- Needed: 120 a year, for the leg joints of a service robot.
- The piece sits at the joint between a motor housing and a gear ring. It holds the motor shaft's front bearing, centres both neighbours on it, and keeps gear grease out of the motor.
- Datum: the plane where housing and gear ring meet, positive toward the gear.
- Each neighbour has a recess 104 mm in diameter and 1.5 mm deep.
- Bearing: 35 × 47 × 7 mm, sealed on both sides, from 0 to −7.
- Spinning gear parts begin at +2.
- Windings begin at −4, between radii 37.8 and 48.5 mm. The rotor begins at −8.5.
- The shaft must run true to the gear ring within 0.02 mm.
- The joint warms by up to 50 K.

One edge has to centre two parts, so the shield is a 3 mm disc, 103.99 mm across, lying half in each recess. With 0.01 mm of play, housing and gear ring share one centre. That is finer than turning holds reliably, so the three are gauged and matched.

The disc ends 0.5 mm short of the spinning gear parts. Behind it a 51 mm boss reaches back inside the windings and stops 1.5 mm before the rotor. The bearing is pressed into the boss from behind, against a 1.5 mm lip with a 45 mm opening.

Aluminium 6061 grows more than the steel bearing: about 0.026 mm on 47 mm over 50 K. I bore the seat 0.025 mm small, so the grip is just used up at the hottest.

Pilot and bearing seat are turned in one chucking; a second would add its own error to the 0.02 mm.

CAD program (OpenSCAD, mm):

```openscad
// Leg shield. The plane where housing and gear ring meet is z = -52; +z points toward the gear.

$fn = 360;

LEAD_IN = 0.5;
CENTRING = 0.01;  // play of the pilots that centre a wave generator: shields, housings and circular splines are gauged and matched in sets

SHIELD_PILOT = 1.5;
SEAT_WALL = 2;

bearing = [35, 47, 7];  // bore, outside, width
grip = 0.025;  // interference of the front bearing in the shield: what the aluminium grows more than the ring in 50 K
gear = 52;  // length of the reducer's case
shield_seat = 104;  // the shield's diameter

edge = 0.2;  // chamfer behind the pilot
boss_edge = 0.3;  // chamfers of the boss

// The front bearing is pressed in, and places the shaft. One close pilot centres both housing and circular spline on it, so that the wave generator runs true within 0.02.
module shield_outline() {
    d = bearing[1];
    wide = bearing[2];
    r = (shield_seat - CENTRING) / 2;
    top = SHIELD_PILOT - gear;
    web = -SHIELD_PILOT - gear;
    low = -gear - wide;
    seat = (d - grip) / 2;
    boss = d / 2 + SEAT_WALL;

    polygon([
        [d / 2 - 1, top],
        [r - LEAD_IN, top],
        [r, top - LEAD_IN],
        [r, web + edge],
        [r - edge, web],
        [boss, web],
        [boss, low + boss_edge],
        [boss - boss_edge, low],
        [seat + boss_edge, low],
        [seat, low + boss_edge],
        [seat, -gear],
        [d / 2 - 1, -gear]
    ]);
}

module shield() {
    rotate_extrude() shield_outline();
}

shield();
```
